Gas leaves our vane vacuum pump through three 12 mm ports in a flat iron seat, and this reed is their non-return valve.

Datum: the midpoint between two M4 threads in the seat, 24 mm apart. The ports' centres lie 26 mm above that line, at −16, 0 and +16 mm sideways. Over the reed sits a steel stop, 47 mm wide. It is flat up to 6 mm above the line of the screws, then curves away at 67 mm radius, which lets the reed lift 3 mm over the ports.

The pocket round it all is 56 mm wide and runs from 9 mm below the line to 41 mm above it, with 8.5 mm corners. Hot oil covers the reed.

It opens three times a turn at 1,450 rpm and runs day and night. Shut, it may hold 1.5 bar. We need 3,000 a year.

At 3 × 1,450 = 4,350 openings a minute, fatigue decides the thickness. Rolled onto the stop, the reed is stressed to 193,000 × 0.2 / (2 × 67) = 290 MPa. Shut over a port at 1.5 bar it sees about 1.24 × 0.15 × 6² / 0.2² = 167 MPa. A sheet of 0.3 mm would raise the first figure to 430 MPa, and one of 0.1 mm would raise the second fourfold. So it is 0.2 mm.

301 spring steel keeps its spring and does not rust. The flat outline is cut from sheet, then electropolished, because a crack would start at a rough edge.

Three separate fingers, 9 mm wide, let each port open and seat by itself. They end in discs of 14.8 mm, which overlap the ports by 1.4 mm all round and stay 1.2 mm apart. The corners at the fingers' roots are rounded to 1.2 mm. One common strip, 11 mm high, holds all three under the stop with two screws.

The part in CadQuery (millimetres):

```python
"""Reed. Three fingers over the exhaust ports; its origin is between the screws."""

import cadquery as cq

PORT_YS, PORT_Z, REED_YS, REED_Z = (-16, 0, 16), 18, (-12, 12), -8
REED_T = 0.2
REED_ROOT = 11
STOP_W = 47
REED_HOLE_D = 4.5

root = cq.Workplane("XY").rect(STOP_W + 2, REED_ROOT).extrude(REED_T)
fingers = (
    cq.Workplane("XY")
    .pushPoints([(y, (PORT_Z - REED_Z) / 2) for y in PORT_YS])
    .rect(9, PORT_Z - REED_Z)
    .extrude(REED_T)
)
pads = (
    cq.Workplane("XY")
    .pushPoints([(y, PORT_Z - REED_Z) for y in PORT_YS])
    .circle(7.4)
    .extrude(REED_T)
)

result = (
    root.union(fingers)
    .union(pads)
    .edges("|Z")
    .filter(lambda e: e.Center().y < PORT_Z - REED_Z - 1)
    .fillet(1.2)
    .faces(">Z")
    .workplane(origin=(0, 0, 0))
    .pushPoints([(y, 0) for y in REED_YS])
    .hole(REED_HOLE_D)
)
```
